The fan's shaft needs a bearing housing. We make 200 machines a year, with one each.

Datum is the gearbox face, z runs toward the impeller. A 3 mm plate with a 62.6 mm hole lies on the gearbox, and the housing stands on that plate, held by four M8 screws on a 115 mm circle. Two sealed ball bearings, 52 mm outside and 15 mm wide, sit at z 0 to 15 and 78 to 93. The outer one must locate the shaft both ways; the inner must not.

A 1.5 mm sheet cone with a 66 mm hole braces the far end. It seats at z 79 and is clamped by an M65 × 2 ring nut, 12 mm thick. The impeller's hub begins at z 103.

The overhung impeller weighs about 4 kg and turns at 2,000 rpm, so alignment and stiffness matter more than strength. Water and dust get in.

Alignment decides the inside: one straight bore, 51.98 mm but for the inner bearing's seat, runs from end to end, so both bearing seats are turned in one holding with the pilot and flange. Grooves for circlips stand on both sides of the outer bearing and locate it. The inner one has none, but at 51.98 mm the bore would grip its outer ring by 0.02 mm and locate it all the same. So the bore is opened to 52 H7 (52.00 to 52.03 mm) from z 0 to 20, in the same holding, and the ring can slide. It needs room to do so: the gearbox face, open only 44 mm across, touches a ring that sits at z 0. The shaft's designer is therefore asked to move the shoulder behind this bearing from z 15 to 15.5, which leaves the ring 0.5 mm of room before the gearbox. The bearing then sits at z 0.5 to 15.5, still wholly within its seat.

Cast iron is stiff and machines cleanly, and a sand casting round a core needs only a cheap pattern for 200 a year. The barrel is 78 mm across, leaving 13 mm of wall and a 6 mm wide shoulder for the cone at z 79. Beyond it the nose carries the M65 thread, with a 4 mm relief at its root, and ends at z 99, clear of the impeller by 4 mm.

The foot is a flange 140 mm across and 10 mm thick. A 62 mm pilot enters the plate's hole.

The model, in build123d:

```python
"""Fan housing."""

from math import cos, dist, radians, sin
from build123d import *

CLEAR = {3: 3.4, 4: 4.5, 5: 5.5, 6: 6.6, 8: 9, 10: 11, 16: 17.5}  # ISO 273 clearance holes
SEAT_FIT = 0.02
SLIDE_FIT = 0.015  # play of the inner bearing's outer ring: the middle of 52 H7
CLIP_GROOVE = {47: (49.5, 1.85, 1.75), 52: (55, 2.15, 2), 72: (75, 2.65, 2.5)}  # DIN 472: groove diameter, its width, clip
FAN_T = 3
FAN_PILOT = 62
FAN_PCD = 115
CONE_H = 76


def polar(r, angle):
    return r * cos(radians(angle)), r * sin(radians(angle))


def bolt_circle(pcd, count=4, start=45):
    return [polar(pcd / 2, start + k * 360 / count) for k in range(count)]


def rounded(corners):
    """A face through corners (x, y) or (x, y, radius)."""
    face = Face(Wire.make_polygon([c[:2] for c in corners]))
    for c in corners:
        if len(c) > 2:
            face = face.fillet_2d(c[2], [face.vertices().sort_by_distance((*c[:2], 0))[0]])
    return face


def chamfered(profile):
    """The points of a turned profile whose corners are (r, z) or (r, z, chamfer)."""
    points = []
    for before, corner, after in zip(profile[-1:] + profile, profile, profile[1:] + profile[:1]):
        if len(corner) == 2:
            points.append(corner)
        else:
            points += [tuple(c + (n - c) * corner[2] / dist(corner[:2], other[:2]) for c, n in zip(corner[:2], other)) for other in (before, after)]
    return points


def turned(profile, mode=Mode.ADD, at=Plane.XY):
    revolve(at.location * (Plane.XZ * rounded(chamfered(profile))), Axis(at.origin, at.z_dir), mode=mode)


def point(p):
    """A bare number is a height on the z axis."""
    return Vector(p) if isinstance(p, (tuple, Vector)) else Vector(0, 0, p)


def rod(d, a, b, mode=Mode.ADD):
    """A cylinder from point a to point b."""
    a, b = point(a), point(b)
    add(Solid.make_cylinder(d / 2, (b - a).length, Plane(a, z_dir=b - a)), mode=mode)


def bore(d, a, b):
    rod(d, a, b, Mode.SUBTRACT)


def grooves_round(seat, z0, z1):
    """The lower walls of the grooves for two DIN 472 circlips that locate one bearing from z0 to z1."""
    _, width, thick = CLIP_GROOVE[seat]
    return [z1 + thick - width, z0 - thick]


def cut_grooves(seat, walls):
    for z in walls:
        bore(CLIP_GROOVE[seat][0], z, z + CLIP_GROOVE[seat][1])


FAN_BEARING_D = 52
FAN_BEARING_W = 15
FAN_BEARINGS_Z = (0, 78)
FAN_NOSE = FAN_BEARINGS_Z[1] + FAN_BEARING_W
FAN_FLANGE = 13
SLIDE_END = 20  # the inner bearing's sliding seat runs from z = 0 to here
CONE_SEAT_Z = FAN_T + CONE_H
NOSE_THREAD = 65
NOSE_END = FAN_NOSE + 6
NOSE_RELIEF = (62, CONE_SEAT_Z, CONE_SEAT_Z + 4)
FAN_HOUSING = [((FAN_BEARING_D + SLIDE_FIT) / 2, 0, 0.6), (FAN_PILOT / 2, 0, 0.5), (FAN_PILOT / 2, FAN_T), (70, FAN_T, 0.5), (70, FAN_FLANGE), (39, FAN_FLANGE, 3), (39, CONE_SEAT_Z, 0.5),
               (NOSE_THREAD / 2, CONE_SEAT_Z), (NOSE_THREAD / 2, NOSE_END, 1.5), ((FAN_BEARING_D - SEAT_FIT) / 2, NOSE_END, 0.8),
               ((FAN_BEARING_D - SEAT_FIT) / 2, SLIDE_END), ((FAN_BEARING_D + SLIDE_FIT) / 2, SLIDE_END)]
FAN_GROOVES = grooves_round(FAN_BEARING_D, FAN_BEARINGS_Z[1], FAN_NOSE)

d, z0, z1 = NOSE_RELIEF
with BuildPart() as part:
    turned(FAN_HOUSING)
    turned([(d / 2, z0), (NOSE_THREAD / 2, z0), (NOSE_THREAD / 2, z1), (d / 2, z1)], Mode.SUBTRACT)
    cut_grooves(FAN_BEARING_D, FAN_GROOVES)
    for x, y in bolt_circle(FAN_PCD):
        bore(CLEAR[8], (x, y, FAN_T), (x, y, FAN_FLANGE))

result = part.part
```
